A 1 kW servo motor drives one wrist axis of a robot through a pair of spur gears. This is the small gear on the motor's shaft. Distances run from the motor's mounting face.
- Shaft 14 mm across, from a shoulder at 5 mm to its end at 30 mm. The key is 5 wide and 18 long and stands 2 proud. The shaft's end is tapped M5.
- Mating gear: module 1.5, 66 teeth, 20 degree pressure angle, 72 mm between centres, teeth from 16 to 28 mm.
- Room: a bore 50 mm across and 40 mm deep.
- Torque up to 10 N m, reversing, at up to 4,220 rpm, in grease.
- The pinion must not creep along the shaft.
- Teeth can be hobbed and hardened, but not ground.
- Quantity: 1,500 a year.

Centres of 72 mm at module 1.5 leave 96 − 66 = 30 teeth. Over the tips that is 48 mm, which turns in the 50 mm bore with 1 mm to spare.

The pinion is 26 mm long and sits against the shaft's shoulder, so it ends 1 mm past the shaft. A washer and a screw in the M5 thread therefore press on the gear and not on the shaft, and hold it against the shoulder. Screw head and washer still clear the floor by 2 mm.

The teeth are 16 mm wide and overlap the mating gear at both ends. Peak tooth force is 10/0.0225 = 444 N, about 70 MPa of bending on the 12 mm in mesh. The rest of the length is a 25 mm hub. I turn and hob it from 16MnCr5, case-harden it, and grind the bore 0.01 mm under the shaft.

The model, in CadQuery:

```python
"""J6 pinion. z = 0 is the toothed end, 31 mm from the motor's mounting face; +z points to the motor."""

import math
import cadquery as cq


def polar(r, angle):
    return r * math.cos(math.radians(angle)), r * math.sin(math.radians(angle))


LEAD = 0.5
PRESS = 0.01
KEY = (5, 2.3)  # DIN 6885-1: width, depth in the hub
BACKLASH = 0.08
module, teeth, face, bore, hub, length = 1.5, 30, 16, 14, 25, 26


def half_tooth(module, teeth, r, play=BACKLASH):
    """Half the angle of a 20 degree involute tooth at radius r."""
    pitch_r, pressure = module * teeth / 2, math.radians(20)
    here = math.acos(min(pitch_r * math.cos(pressure) / r, 1))
    return math.degrees((math.pi * module / 2 - play) / (2 * pitch_r) + math.tan(pressure) - pressure - math.tan(here) + here)


radii = [module * (teeth / 2 + k) for k in (-1.25, -0.6, 0.2, 1)]
flank = [(r, half_tooth(module, teeth, r)) for r in radii]
step = 360 / teeth
profile = cq.Workplane("XY")
for k in range(teeth):
    up, down = ([polar(r, k * step + side * a) for r, a in flank] for side in (-1, 1))
    profile = profile.lineTo(*up[0]) if k else profile.moveTo(*up[0])
    profile = (
        profile.lineTo(*up[1])
        .threePointArc(up[2], up[3])
        .lineTo(*down[3])
        .threePointArc(down[2], down[1])
        .lineTo(*down[0])
    )
toothed = profile.close().extrude(face)

shoulder = (
    cq.Workplane("XY", origin=(0, 0, 1))
    .circle(hub / 2)
    .extrude(length - 1)
    .faces(">Z")
    .edges()
    .chamfer(LEAD)
)

# The ground part of the bore, with a lead-in at each end
r = (bore - PRESS) / 2
seat = (
    cq.Workplane("XZ")
    .polyline([(0, 0), (r + LEAD, 0), (r, LEAD), (r, length - LEAD), (r + LEAD, length), (0, length)])
    .close()
    .revolve(360, (0, 0, 0), (0, 1, 0))
)

width, depth = KEY
keyway = cq.Workplane("XY").box(bore / 2 + depth, width, length, centered=(False, True, False))

result = toothed.union(shoulder).cut(seat).cut(keyway)
```
